A seat testing machine has a bed on legs, and test stations fixed to the lower frame behind it. During a test the bed is pushed forward and the stations rearward with 18 kN in all, and four diagonal braces must keep the frame from leaning. Each brace fits a bay between 100 mm steel box members. Measured from the bay's lower front corner, the bay is 1,000 mm long and 397 mm high. It may be joined to all four sides, but in two of the bays the front side has steel only over its top 100 mm. Movement matters more than strength, because the test measures displacement. The machine stands indoors, and 24 braces are needed a year.

The bed moves forward relative to the lower frame, so I run the brace from the top front corner to the bottom rear one. The test load then pulls it straight and buckling doesn't arise. Each brace takes a quarter of 18 kN, and at about 22° of slope that is 4.5 / cos 22° = 4.9 kN.

I cut it from 20 mm S235 plate as a band 80 mm wide. The stress is 4,900 / (80 × 20) = 3 MPa, so the section is there for stiffness. Both ends are cut square to the bay, with 28 mm against its end and 93 mm along its top or bottom. That gives room for weld on two faces at each end and needs no gusset. Laser cutting gives the whole outline in one step. It measures 998 × 395 mm, for a gap of 1 mm at each face, because a brace of the bay's full 1,000 × 397 mm would have no play to go in. Both square corners are cut off by 15 × 15 mm, since they would run into the welds that join the box members.

The model, in build123d:

```python
"""Frame brace, from the top front corner of its bay to the bottom rear one.

x runs rearward and y up from the bay's lower front corner; z is the thickness.
"""

from build123d import *

Z = Vector(0, 0, 1)
BOX = 100
LOW_Z = 100
BEAM_Z = 597
LEG_X = (160, 1240, 2340)
LEG_L = BEAM_Z - LOW_Z - BOX
BRACE_T = 20
BRACE_HEEL = 43
BRACE_GAP = 1  # at each face of the bay
BRACE_CUT = 15  # clears the welds between the box members


def outline(corners, radius=0, plane=Plane.XY):
    with BuildSketch(plane) as sketch:
        with BuildLine():
            Polyline(*corners, close=True)
        make_face()
        if radius:
            fillet(sketch.vertices(), radius)
    return sketch.sketch


def plate(corners, t, radius=0, z=0):
    extrude(outline(corners, radius, Plane.XY.offset(z)), amount=t, dir=Z)


bay = LEG_X[2] - LEG_X[1] - BOX
toe = round(BRACE_HEEL * bay / LEG_L)
front, rear = BRACE_GAP, bay - BRACE_GAP
low, top = BRACE_GAP, LEG_L - BRACE_GAP
with BuildPart() as brace:
    plate([(front, top - BRACE_CUT), (front, top - BRACE_HEEL), (rear - toe, low), (rear - BRACE_CUT, low),
           (rear, low + BRACE_CUT), (rear, low + BRACE_HEEL), (front + toe, top), (front + BRACE_CUT, top)], BRACE_T)

result = brace.part
```
